Inside the palm of a body-powered prosthetic hand, this piece divides the pull of a 1.4 mm main cord, up to 225 N, so that the thumb gets about one third and the fingers two thirds. It sits in a space 8.6 mm high and pivots in a sliding carrier with a 9.3 mm bore, 11.4 mm deep, in the floor, which can be locked and then holds the whole pull; the main cord pulls to the rear on the pivot's axis, the thumb's 0.8 mm cord pulls forward 23 mm to one side, and a tension spring of 2 mm wire that leads to the fingers hooks on at the other side. It tilts about 40 degrees each way, and 40 are made a year.

This is a lever with three pulls in one line, so the shares hold as it tilts. With the thumb at 23 mm, the spring goes 11 mm to the other side: 11 / 34 gives the thumb 32%.

The bar is 8 mm thick with a 3 mm slot, which leaves two 2.5 mm plates. The cords are tied round posts between them, 6 mm for the main cord and 5 mm for the thumb's, so they pull at mid-height. The spring hooks on a 3 mm dowel glued into a 3.1 mm drilled hole, since a pressed pin could split the layers.

At the pivot the plates are 13 mm wide: 72 N × 23 mm / 141 mm³ = 12 MPa. With the carrier locked, the 9 mm peg below sees 225 N × 4 mm / 72 mm³ = 13 MPa at its root.

I print it solid in PETG, on its edge, so that the layers run through posts and peg.

CAD program (build123d, mm):

```python
"""Secondary bar. Gives the fingers, through the spring, 68% of the main cord's pull and the thumb 32%. Its pin and two posts are in line, so the shares hold as it tilts."""

import math
from build123d import *

BAR_T = 8
BAR_SLOT = 3
BAR_HUB_R = 6.5
SECONDARY_LINK = -11
SECONDARY_THUMB = 23
SECONDARY_POST_D = 6
THUMB_POST_D = 5
SECONDARY_PEG_D = 9
SECONDARY_PEG_H = 10.5
SECONDARY_EYE_R = 4.5
BAR_PIN_HOLE = 3.1
FAR = 150  # full size of the centred cutters, well past the work


def taper(r, centre, end_r):
    """A circle about the origin, a smaller one about centre, and the tangents between them."""
    centre = Vector(centre)
    left, right = (centre.normalized().rotate(Axis.Z, side * math.degrees(math.acos((r - end_r) / centre.length))) for side in (1, -1))
    with BuildSketch() as outline:
        Circle(r)
        with Locations(centre):
            Circle(end_r)
        Polygon(*(tuple(p)[:2] for p in (right * r, centre + right * end_r, centre + left * end_r, left * r)), align=None)
    return outline.sketch


ends = [(SECONDARY_LINK, SECONDARY_EYE_R), (SECONDARY_THUMB, THUMB_POST_D / 2 + 0.5)]
posts = [(0, SECONDARY_POST_D), (SECONDARY_THUMB, THUMB_POST_D)]
pin = SECONDARY_LINK
peg = 0
peg_d = SECONDARY_PEG_D
peg_h = SECONDARY_PEG_H

with BuildPart() as bar:
    with BuildSketch():
        add([taper(BAR_HUB_R, (0, y), r) for y, r in ends])
    extrude(amount=BAR_T / 2, both=True)
    with BuildSketch():
        Rectangle(FAR, FAR)
        for y, d in posts:
            with Locations((0, y)):
                Circle(d / 2, mode=Mode.SUBTRACT)
    extrude(amount=BAR_SLOT / 2, both=True, mode=Mode.SUBTRACT)
    with Locations((0, peg, -BAR_T / 2)):
        Cylinder(peg_d / 2, peg_h, align=(Align.CENTER, Align.CENTER, Align.MAX))
    chamfer(bar.edges().sort_by(Axis.Z)[0], 0.4)
    with Locations((0, pin, 0)):
        Cylinder(BAR_PIN_HOLE / 2, FAR, mode=Mode.SUBTRACT)

result = bar.part
```
